If the limit switches of a steering head fail, something solid must end the turn before cables and covers suffer. Three of these pieces do it: two hang from the fixed upper plate, one stands on the turning lower plate.

- The plates' facing sides are 71 mm apart.
- Centres: the fixed pair at radius 94 mm, 104 degrees either side of straight; the turning one at radius 88 mm.
- They must meet at about 90 degrees of steering.
- A round flange of 75 mm radius, 12 mm deep, sits under the upper plate. Leave room to weld beside it.
- Proximity switches end 24 mm below the upper plate and sense the turning piece at up to 4 mm.
- Steering torque: 600 N·m at peak.
- Open to mud; 75 a year.

A sawn length of 20 mm square S355 bar serves in all three places, welded by one end. At 45 mm long, the hanging and standing pieces overlap by 45 + 45 - 71 = 19 mm. The standing one ends 26 mm below the upper plate, so the switches see it across a 2 mm gap.

The width sets the angle. Two half-widths of 10 mm at a radius of about 84 mm take up 13.6 degrees, so contact comes at 104 - 13.6 = 90.4 degrees.

At that radius 600 N·m is a push of 7.1 kN. It acts 35.5 mm from the weld at the middle of the overlap: 252 N·m over 1,333 mm³ is 189 MPa in the standing piece, against a yield of 345 for S355 over 16 mm thick. The hanging piece takes the push on its edge, 13.6 degrees askew, and bends about both its axes: 189 × (cos 13.6° + sin 13.6°) = 228 MPa. At the very tip it would be 240 MPa in the standing piece and 290 in the hanging one, still below yield.

The fixed pieces start at a radius of 84 mm, which leaves 9 mm beside the flange for the weld. Holes or machining would add nothing.

The part in build123d (millimetres):

```python
"""Steering stop. It lies along x, with its welded end at x = 0."""

from build123d import *

Z = Vector(0, 0, 1)
STOP_BAR = 20
STOP_LENGTH = 45


def outline(points, radius=0):
    """A polygon's face, with all its corners rounded."""
    with BuildSketch(mode=Mode.PRIVATE) as sketch:
        add(Face(Wire.make_polygon(points)))
        if radius:
            fillet(sketch.vertices(), radius)
    return sketch.sketch


def block(xs, ys, zs, radius=0, mode=Mode.ADD):
    """A box between limits, with its upright edges rounded."""
    face = outline([(xs[0], ys[0]), (xs[1], ys[0]), (xs[1], ys[1]), (xs[0], ys[1])], radius)
    extrude(Pos(0, 0, zs[0]) * face, zs[1] - zs[0], Z, mode=mode)


with BuildPart() as stop:
    block((0, STOP_LENGTH), (-STOP_BAR / 2, STOP_BAR / 2), (-STOP_BAR / 2, STOP_BAR / 2))

result = stop.part
```
